Closing a toy robot's gear case is this part's job. It goes on last, over pins that already stand in the left half. Datum: the wheel's axle at mid-width; x left, y back, z up. This half lies at negative x.

Pins of 2 mm, at (y, z):
- axle (0, 0), end at x −10.3; crown gear (0, 15.5) and step gear (10.4, 14.3), ends at −10. Lengths vary by ±0.5. The pins can slide in the left half, whose holes run 0.35 past their other ends.

Faces toward this half:
- wheel −6.0, crown hub −4.6, crown disc −4.3, step hub −5.0.
- The wheel's flange is pressed on a 4.8 hub from this side; the axle's boss must keep it on.

Other needs:
- A pinion at the top of the crown gear, z 22.5, pushes the disc toward −x. The teeth overlap only 0.85 mm.
- The step gear is 16.9 across. Guard it from below, and close the case's rear.
- The left half's rim is at x 7.6. It has a 3.9 socket, 1 deep, at (−16.2, 12), with a 2 mm tapping screw from x 9.8, 6 long; and a 2.1 hole, 2.7 deep, at (18.2, 21.9).
- Body underside at z 24.3, with screw bosses ending at z 21.1, x −14.15, y ±7.
- A screwdriver passes at y 0 beyond x −13.2.
- Two legs of the body come down outside this half, at y ±13.2 to ±19, and end at z 9.9. Each needs a stirrup under it, out to x −16.1.
- 50,000 a year.

A blind closing move onto three pins needs generous entries, so each boss has a flared mouth, the widest at the axle. The holes run 0.35 mm past the nominal pin ends, for pins that come long. With the left half's 0.35 mm that makes 0.7 mm of room, and a pin is at most 0.5 mm too long.

The crown gear is the delicate spot. If its disc gave way under the pinion's push, 0.85 mm of tooth would soon be lost. A rib stands right behind the mesh, 0.1 mm from the disc, so about 0.75 mm stays engaged.

I mould the part in ABS as a 1.3 mm plate with a rim. What links the two halves grows from this one. A cross bar in front ends in a 3.8 mm spigot with the screw's pilot, and a post at the rear top carries a 2 mm dowel. The two lie far apart, so they fix the halves' position and angle. A wall closes the rear, and a curved guard runs under the step gear. The bar is cored from outside to avoid a thick section.

The front needs guarding too. Above the cross bar alone, an opening about 15 mm wide and 10 mm high would let a child's finger in to the crown gear and its pinion, which turns at 4800 rpm. So a 1.3 mm wall stands on top of the bar, at y −16.9 to −15.6, from the plate to x 7.5 and up to z 23.8, 0.5 mm under the body. Below the bar, 12 mm would stay open over the tyre, and a finger would reach the crown gear from there. A 1.2 mm lip therefore runs from the bar towards the wheel. It clears the wheel's 19.4 mm rim by 0.5 mm and leaves about 5 mm over the tyre; that gap is still to be tried with a toy-safety finger probe.

The model, in CadQuery:

```python
"""Cheek right."""

import math
import cadquery as cq

WALL = 1.3
DRAFT, LEAST_DRAFT = 0.7, 0.55  # degrees
PLAY = 0.1  # a side, between pieces at rest
LEAD_IN = 0.3
SHAFT_D = 2  # axle and gear pins
RUN_BORE = 2.15
PILOT_D = 1.6
CLEAR_D = 2.3
BOSS_D = 4.2
FLOOR = 24.3
HANGER_X, HANGER_LOW, LUG_LOW = 14.15, 21.1, 19.3  # the screws that go up into the body
FINE = 0.5
ADDENDUM = 0.9
PINION_TEETH = 10
STEP_TEETH = 32
CROWN_Z, STEP_Z = 15.5, 14.3
CROWN_X, CROWN_GEAR_X, CROWN_RING = (-4.6, 3.6), (-4.3, 1), (6.8, 7.9)
STEP_X = (-5, 7.3)
END_PLAY = 0.2
CROWN_PLAY = 0.1  # behind its disc and at each end of its hub; 0.75 of the mesh's 0.85 depth is left
PIN_L = 20
AXLE_L = 22
AXLE_END, AXLE_BOSS_X = 11.7, 13.1  # the axle's left end, and the outer faces of its bosses
PIN_ROOM = 0.35  # beyond each end of axle and gear pins, for the length tolerance of ISO 2338
CLUTCH_X = (-0.6, 1.5)
FLANGE_X = -6
FLANGE_BORE = 4.8
SHROUD_R = 9.7
WHEEL_FACE_X = 8.4
CHEEK_IN, CHEEK_OUT, CHEEK_Y, CHEEK_KNEE = 7.6, 11.9, 20.6, 8
CASE_SCREW_Y, CASE_LUG_W, CASE_LUG_X = 7, 5.4, 17.2
BAR_SCREW, BAR_SEAT, BAR_SPIGOT_D, BAR_SPIGOT_L = (-16.2, 12), 9.8, 3.8, 1
DOWEL_AT, DOWEL_D, DOWEL_L = (18.2, 21.9), 2, 2.2
GUARD_GAP, GUARD_T = 0.5, 1.1  # round the step gear
STIRRUP_X, STIRRUP_Y, STIRRUP_Z = 16.1, (11.8, 19), (3.9, 9.9)
SIDES = (-1, 1)


def tan(degrees):
    return math.tan(math.radians(degrees))


def polar(radius, degrees):
    return radius * math.cos(math.radians(degrees)), radius * math.sin(math.radians(degrees))


WHEEL_AT, CROWN_AT = (0, 0), (0, CROWN_Z)
STEP_AT = (math.sqrt((FINE * (PINION_TEETH + STEP_TEETH) / 2) ** 2 - (CROWN_Z - STEP_Z) ** 2), STEP_Z)


def outline(*points):
    """A polygon, counter-clockwise; a third number rounds that corner."""
    sketch = cq.Sketch().polygon([p[:2] for p in (*points, points[0])])
    for x, y, radius in (p for p in points if len(p) > 2):
        sketch = sketch.reset().vertices(cq.selectors.NearestToPointSelector((x, y, 0))).fillet(radius)
    return sketch.reset()


def rectangle(x0, x1, y0, y1, radius=0):
    sketch = cq.Sketch().push([((x0 + x1) / 2, (y0 + y1) / 2)]).rect(abs(x1 - x0), abs(y1 - y0)).reset()
    if radius:
        sketch = sketch.vertices().fillet(radius).reset()
    return sketch


def prism(sketch, start, end, draft=DRAFT):
    """Extrudes a sketch in y and z from x = start to x = end, narrowing on its way."""
    return cq.Workplane("YZ", origin=(start, 0, 0)).placeSketch(sketch).extrude(end - start, taper=draft)


def peg(at, diameter, start, end, draft=DRAFT):
    """A round boss or hole from x = start to x = end, narrowing on its way."""
    length = abs(end - start)
    base, along = cq.Vector(start, *at), cq.Vector(math.copysign(1, end - start), 0, 0)
    if draft:
        solid = cq.Solid.makeCone(diameter / 2, diameter / 2 - length * tan(draft), length, base, along)
    else:
        solid = cq.Solid.makeCylinder(diameter / 2, length, base, along)
    return cq.Workplane(obj=solid)


def hole(at, diameter, mouth, end, lead_in=LEAD_IN):
    """The cutter of a straight hole from its mouth to x = end, with a lead-in."""
    flare = peg(at, diameter + 2 * lead_in, mouth, mouth + math.copysign(lead_in, end - mouth), 45)
    return peg(at, diameter, mouth, end, 0).union(flare)


def bore(at, diameter, mouth, end, lead_in=0.2):
    """The cutter of a deep hole on a tapered core pin, true to size at x = end."""
    wide = diameter + 2 * abs(end - mouth) * tan(LEAST_DRAFT)
    flare = peg(at, wide + 2 * lead_in, mouth, mouth + math.copysign(1.5 * lead_in, end - mouth), 45)
    return peg(at, wide, mouth, end, LEAST_DRAFT).union(flare)


def stud(at, diameter, root, tip):
    """A straight peg that locates, with a lead-in at the tip."""
    shoulder = tip - math.copysign(LEAD_IN, tip - root)
    return peg(at, diameter, root, shoulder, 0).union(peg(at, diameter, shoulder, tip, 45))


def cheek(side):
    """What both halves of the gear case share: a rimmed plate, two stirrups and two screw lugs."""
    out, plate, rim = (side * x for x in (CHEEK_OUT, CHEEK_OUT - WALL, CHEEK_IN))

    def side_view(inset):
        y, knee, tip = CHEEK_Y - inset, CHEEK_KNEE + inset * 0.55, inset * 1.2 - 3.6
        return outline((-y, FLOOR - inset), (-y, knee, 3 - inset), (0, tip, 4 - inset), (y, knee, 3 - inset), (y, FLOOR - inset))

    half = (
        prism(side_view(0), out, rim, LEAST_DRAFT)
        .cut(prism(side_view(1.2), rim, plate))
        .cut(peg(WHEEL_AT, 2 * SHROUD_R + 1.2, rim, side * (WHEEL_FACE_X + 0.6)))
    )
    for j in SIDES:
        near, far, low, high = j * STIRRUP_Y[0], j * STIRRUP_Y[1], *STIRRUP_Z
        lug = rectangle(j * CASE_SCREW_Y - CASE_LUG_W / 2, j * CASE_SCREW_Y + CASE_LUG_W / 2, LUG_LOW, HANGER_LOW)
        half = (
            half.union(prism(rectangle(near, far, low, high, 0.8), out, side * STIRRUP_X))
            .cut(prism(rectangle(near + j * 1.1, far - j * 1.1, low + 1.1, high - 1.1, 0.3), side * STIRRUP_X, out))
            .union(prism(lug, out, side * CASE_LUG_X, LEAST_DRAFT))
        )
    screws = (
        cq.Workplane("XY", origin=(0, 0, LUG_LOW))
        .pushPoints([(side * HANGER_X, j * CASE_SCREW_Y) for j in SIDES])
        .circle(CLEAR_D / 2)
        .extrude(HANGER_LOW - LUG_LOW)
    )
    return half.cut(screws).union(peg(WHEEL_AT, BOSS_D + 0.4, out, side * AXLE_BOSS_X))


plate, step_r = WALL - CHEEK_OUT, FINE * (STEP_TEETH / 2 + ADDENDUM) + GUARD_GAP
y, z = BAR_SCREW
half = cheek(-1)

# Bosses for axle and gear pins
for at, tip in ((CROWN_AT, CROWN_X[0] - CROWN_PLAY), (STEP_AT, STEP_X[0] - END_PLAY)):
    half = half.union(peg(at, BOSS_D, plate, tip))
    half = half.cut(bore(at, SHAFT_D + 0.03, tip, -PIN_L / 2 - PIN_ROOM, LEAD_IN))
half = half.union(peg(WHEEL_AT, FLANGE_BORE + 0.9, plate, FLANGE_X - END_PLAY))
half = half.cut(hole(WHEEL_AT, RUN_BORE, FLANGE_X - END_PLAY, AXLE_END - AXLE_L - PIN_ROOM, 0.6))

# A rib backs the crown gear right behind its mesh
rib = rectangle(-0.7, 0.7, CROWN_Z + CROWN_RING[0] - 1, FLOOR - 0.5)
half = half.union(prism(rib, plate, CROWN_GEAR_X[0] - CROWN_PLAY, LEAST_DRAFT))

# Cross bar at the front
bar = outline((y - 3.6, z - 2.8, 0.6), (y + 2.4, z - 2.8, 0.8), (y + 2.4, z + 2.4, 0.8), (y - 1.3, z + 2.4, 0.8), (y - 3.6, z - 1, 0.6))
half = half.union(prism(bar, plate, CHEEK_IN, LEAST_DRAFT))

# A wall on the bar, and a lip from it towards the wheel, keep fingers off the gears; the bar's holes are cut after them
wall = rectangle(y - 0.7, y + 0.6, z, FLOOR - 0.5)
lip = outline((y + 1.5, z - 1.4), (y + 0.8, z - 2.4), (y + 7.5, z - 6.9), (y + 8.2, z - 5.9))
half = (
    half.union(prism(wall, plate, CHEEK_IN - PLAY, LEAST_DRAFT))
    .union(prism(lip, plate, CHEEK_IN - PLAY, LEAST_DRAFT))
    .union(stud(BAR_SCREW, BAR_SPIGOT_D, CHEEK_IN, CHEEK_IN + BAR_SPIGOT_L))
    .cut(peg(BAR_SCREW, 2.6, -CHEEK_OUT, 1.6, LEAST_DRAFT))
    .cut(hole(BAR_SCREW, PILOT_D, CHEEK_IN + BAR_SPIGOT_L, BAR_SEAT - 7, 0.1))
)

# Guards behind and under the gears, and the dowel
back = rectangle(CHEEK_Y - 1.3, CHEEK_Y - 0.02, CHEEK_KNEE + 2, FLOOR - 0.5)
inner, outer = step_r - PLAY, step_r + GUARD_T
narrowing = (CLUTCH_X[1] - plate) * tan(LEAST_DRAFT)
ring = (
    cq.Workplane("XY", origin=(0, *STEP_AT))
    .polyline([(plate, inner), (plate, outer), (CLUTCH_X[1], outer - narrowing), (CLUTCH_X[1], inner + narrowing)])
    .close()
    .revolve(360, (0, 0), (1, 0))
)
corners = [(STEP_AT[0] + u, STEP_AT[1] + v) for u, v in (polar(3 * step_r, angle) for angle in (-122, -15))]
wedge = prism(outline(STEP_AT, *corners), plate, CLUTCH_X[1], LEAST_DRAFT)
half = (
    half.union(prism(back, -CHEEK_IN - 0.5, CHEEK_IN - PLAY, LEAST_DRAFT))
    .union(ring.intersect(wedge))
    .union(peg(DOWEL_AT, DOWEL_D + 1.2, plate, CHEEK_IN, LEAST_DRAFT))
    .union(stud(DOWEL_AT, DOWEL_D, CHEEK_IN, CHEEK_IN + DOWEL_L))
)

result = half
```
